Fixed guide rail, left or right, of a stacker's telescopic mast. It stands on a sill. Heights are from the sill's top; depths are inward from the rail's outer face; the centreline is the rail's middle seen from the side.

- A 70.1 mm roller on the centreline, at depths 18 to 48, travels from height 45 to 845. Its end pad reaches in to depth 16.3.
- At the top of travel it pushes forward with 12 kN. A bracket welded to the rear face, above 1,170 and at depths 12 to 42, is pulled rearward with 12 kN at height 1,317, depth 70.
- A body plate joins the front face, 51.5 ahead of the centreline, up to 1,167.
- A guide pad 70 x 50 x 30 sits inside the top. Two M8 screws from the front hold it, at depth 34.5, heights 1,224 and 1,252.
- A cylinder clamp needs two M6 screws in the outer face at 1,135, 39 each side of the centreline.
- A moving beam comes down to 1,279; a moving rail passes at depth 50.
- 240 a year.

The roller needs two parallel tracks and a wall for its end pad, which is a channel. Rolled mast channel in S355 gives all three without machining, so the rail is only sawn and drilled.

The section is 103 wide and 48 deep with 16 mm walls. It leaves a track 71 wide for the 70.1 roller, puts 0.3 mm between end pad and web, and keeps 2 mm from the moving rail. The two 12 kN forces act 472 mm apart, a moment of 5.7 kN m. With a section modulus of 66,000 mm³ that is about 86 MPa. The bracket's off-centre pull bends the web harder: up to 275 MPa is expected at its root, to be tested.

At 1,265 long, the rail ends 14 mm below the moving beam. The pad's 11 mm holes go through the front flange only, which makes a left and a right rail. With holes through both flanges one drilled part would serve left and right, but the rear pair would open right under the bracket's weld, at depths 29 to 40, and break it over 22 mm of its height. The model below is the right rail; the left one is its mirror image. The clamp's M6 threads are blind, 10 deep, and the drill stops inside the web.

CAD program (OpenSCAD, mm):

```openscad
// Outer upright, the right one: x points forward. The left one is its mirror image about the YZ plane.

$fn = 96;

LEG_Z0 = 17;
LEG_SOLE = 8;
SILL_H = 50;
SILL_Z0 = LEG_Z0 + LEG_SOLE;
SILL_TOP = SILL_Z0 + SILL_H;
MAST_W = 103;
MAST_H = 48;
MAST_WALL = 16;
MAST_GAP = 2;
OUTER_Y = 351;
OUTER_TOP = 1340;
INNER_Y = OUTER_Y - MAST_H - MAST_GAP;
PAD_T = 30;
PAD_Z = 1313;
PAD_PLAY = 0.5;
PAD_SCREW_PITCH = 28;
PAD_HOLE = 11;
STRAP_Z = 1210;
STRAP_HOLE = 39;
M6_PITCH = 1;
SIDES = [-1, 1];  // the two signs of a pair
eps = 0.01;

// A rolled channel, its back on the x axis.
module channel(w, h, wall) {
    difference() {
        translate([-w / 2, 0]) square([w, h]);
        translate([-w / 2 + wall, wall]) square([w - 2 * wall, h - wall + eps]);
    }
}

// A tapped hole down from the origin; the drill goes three pitches deeper.
module blind_thread(d, pitch, depth) {
    core = (d - pitch) / 2;
    floor_z = -depth - 3 * pitch;
    rotate_extrude()
        polygon([
            [0, eps], [d / 2, eps], [d / 2, -depth], [core, -depth],
            [core, floor_z], [0, floor_z - 0.6 * core]
        ]);
}

PAD_Y = INNER_Y + PAD_PLAY + PAD_T / 2;
PAD_SCREW_ZS = [for (s = SIDES) PAD_Z + s * PAD_SCREW_PITCH / 2];

difference() {
    linear_extrude(OUTER_TOP - SILL_TOP) channel(MAST_W, MAST_H, MAST_WALL);

    for (s = SIDES)
        translate([s * STRAP_HOLE, 0, STRAP_Z - SILL_TOP])
            rotate([90, 0, 0]) blind_thread(6, M6_PITCH, 10);

    // front flange only, as the rear one carries the bracket's weld
    for (z = PAD_SCREW_ZS)
        translate([0, OUTER_Y - PAD_Y, z - SILL_TOP])
            rotate([0, 90, 0]) cylinder(d = PAD_HOLE, h = MAST_W / 2 + eps);
}
```
